Please design the rear cover of a boat's electronics tower, 200 a year; it comes off only when the battery is changed. Taking the tower's aft foot as datum, its side walls are 160 mm apart over their outer faces and 287.6 mm high. Each has M4 threads 13 mm forward, at heights of 50 and 260 mm. The fixed roof begins 41 mm forward, with its top at 290 mm. Just behind the tower a deck coaming rises to 26 mm, and a fuel tank stands 26 mm behind. The cover must come away past both without moving either. It keeps out rain and splash and bears no load beyond handling. The side walls have 8 mm vents, and the battery and connectors inside are sealed.

Removal decides the shape. The cover is drawn straight back until it is free of the walls, then slid out sideways. Its side flanges are 21 mm deep, so they are clear of the walls before the cover meets the tank 26 mm behind. The lower edge stops at 28 mm, which lets it pass 2 mm above the coaming.

A cover without load can be thin: 1.2 mm 5052, laser cut, folded on three sides and powder coated. The folds also stiffen the large flat face.

The side flanges lap over the outside of the tower's walls, so rain runs past the joint. Each has two 4.5 mm holes for M4 screws, which are driven from the side, where there is room for a key. The top folds forward by 40 mm and closes the roof to within 1 mm of its fixed part. It lies beside that part and doesn't tuck under it, and its underside, at 288.8 mm, passes 1.2 mm above the side walls, so it doesn't hinder the sideways move. But rain can drip through the 1 mm gap and the 1.2 mm slits over the walls, so as drawn the cover doesn't keep it out. The sealed battery and connectors stand that, yet the need is missed: once the cover is screwed on, weatherproof tape 15 mm wide must be stuck over the gap and both slits. It is peeled off before the battery is changed, and renewed afterwards.

CAD program (build123d, mm):

```python
"""Tower back."""

from build123d import *

THIN = 1.2
CLEAR = {3: 3.4, 4: 4.5, 5: 5.5, 6: 6.6}
FLANGE = 20
TOWER_W = 160
TOWER_H = 290
TOWER_LEDGE = 40
TOWER_BACK_Z = 28
TOWER_SCREW_Y, TOWER_SCREW_Z = 13, (50, 260)
X, Y, Z = Vector(1, 0, 0), Vector(0, 1, 0), Vector(0, 0, 1)
SIDES = (-1, 1)  # port, starboard


def seat(at, way):
    """A place on a face, with z along the way out of it."""
    return Location(Plane(origin=at, z_dir=way))


def folded(plane, points, t, r=None):
    """Section of folded sheet. The points trace the face on the right; the metal lies to the left. r: inner radii."""
    points = [Vector(p) for p in points]
    ways = [(b - a).normalized() for a, b in zip(points, points[1:])]
    lefts = [Z.cross(w) for w in (ways[0], *ways, ways[-1])]
    others = [p + (a + b) * (t / (1 + a.dot(b))) for p, a, b in zip(points, lefts, lefts[1:])]
    with BuildSketch(plane) as section:
        with BuildLine():
            Polyline(*points, *others[::-1], close=True)
        make_face()
        for k, (a, b) in enumerate(zip(ways, ways[1:])):
            inner = r[k] if r else t
            outside, inside = (points, others) if a.cross(b).Z > 0 else (others, points)
            fillet(section.vertices().sort_by_distance(outside[k + 1])[0], inner + t)
            fillet(section.vertices().sort_by_distance(inside[k + 1])[0], inner)
    return section.sketch


def flange(root, out, up, t, leg, run=0):
    """Section of a square flange. root: the corner of the outer faces; out: toward it along the sheet; up: along the flange; run: more flat before it."""
    return folded(Plane(origin=root, x_dir=out, z_dir=out.cross(up)), [(-3 * t - run, 0), (0, 0), (0, leg)], t)


TOWER_IN = TOWER_W / 2 - THIN

with BuildPart() as back:
    extrude(folded(Plane.YZ, [(TOWER_LEDGE, TOWER_H), (0, TOWER_H), (0, TOWER_BACK_Z)], THIN), amount=TOWER_IN, both=True)
    for s in SIDES:
        extrude(flange((s * (TOWER_W / 2 + THIN), 0, TOWER_BACK_Z), X * s, Y, THIN, FLANGE + 1), amount=TOWER_H - TOWER_BACK_Z - 8, dir=Z)
    with Locations(*[seat((0, TOWER_SCREW_Y, z), X) for z in TOWER_SCREW_Z]):
        Hole(CLEAR[4] / 2)

result = back.part
```
